We need the minute hand for a battery-driven dive watch, 1,500 a year. It must be easy to tell from the others at a glance and must carry luminous paste on its upper face.

All heights are from the dial's face:

- It is pushed onto a turning pipe 0.70 mm across that ends at 0.73, and should finish flush with that end. It must hold by friction alone and come off for service.
- Below it, the hour hand and the 1.2 mm pipe that carries it end at 0.32.
- Above it, the seconds hand sweeps at 1.01.
- The dial's minute marks begin at radius 11.95. The opening over the dial has a radius of 12.9.

The motor is weak: keep the bare hand's weight moment about the pipe under 0.5 µN m. The space is dry and sealed.

The weight moment picks the metal. A blade 11.8 long and 1.2 wide, 0.12 thick, comes to about 0.25 µN m in aluminium. In brass it would be about 0.8, over the limit. So it is stamped from 5052 foil.

Foil of 0.12 is too thin to grip a pipe, so the same die draws a collet 0.22 down from the hub. Its bore is 0.69, which is 0.01 tight on the pipe. The bore's band of -0.014 to +0.006 keeps it tight at both ends.

The blade lies from 0.61 to 0.73. That leaves 0.29 above the hour hand and 0.28 below the seconds hand, before paste. The collet's end is the closest place, 0.07 above the hour pipe.

The tip tapers over its last millimetre and stops 0.15 short of the minute marks, so it points at them without hiding them. A 2.3 mm hub gives the collet metal to be drawn from.

The part in CadQuery (millimetres):

```python
"""Minute hand. z = 0 is the blade's underside, 0.61 above the dial's face, and the collet points down to -z."""

import cadquery as cq

HAND_T = 0.12
MINUTE_HAND = dict(hub=2.3, length=11.8, width=1.2)
MINUTE_PIPE = 0.7
HAND_GRIP = 0.01
MINUTE_COLLET = 0.22


def hand_blank(hub, length, width):
    """A pointed blade along y on a round hub."""
    blade = (
        cq.Workplane("XY")
        .polyline([(-width / 2, 0), (width / 2, 0), (width / 2, length - 1), (0.08, length), (-0.08, length), (-width / 2, length - 1)])
        .close()
        .extrude(HAND_T)
    )
    return blade.union(cq.Workplane("XY").circle(hub / 2).extrude(HAND_T))


pipe = MINUTE_PIPE
collet = MINUTE_COLLET
sizes = MINUTE_HAND

blank, bore = hand_blank(**sizes), pipe - HAND_GRIP
result = (
    blank
    .union(cq.Workplane("XY").circle((bore + HAND_T) / 2).extrude(-collet))
    .cut(cq.Workplane("XY", origin=(0, 0, -collet)).circle(bore / 2).extrude(collet + HAND_T))
)
```
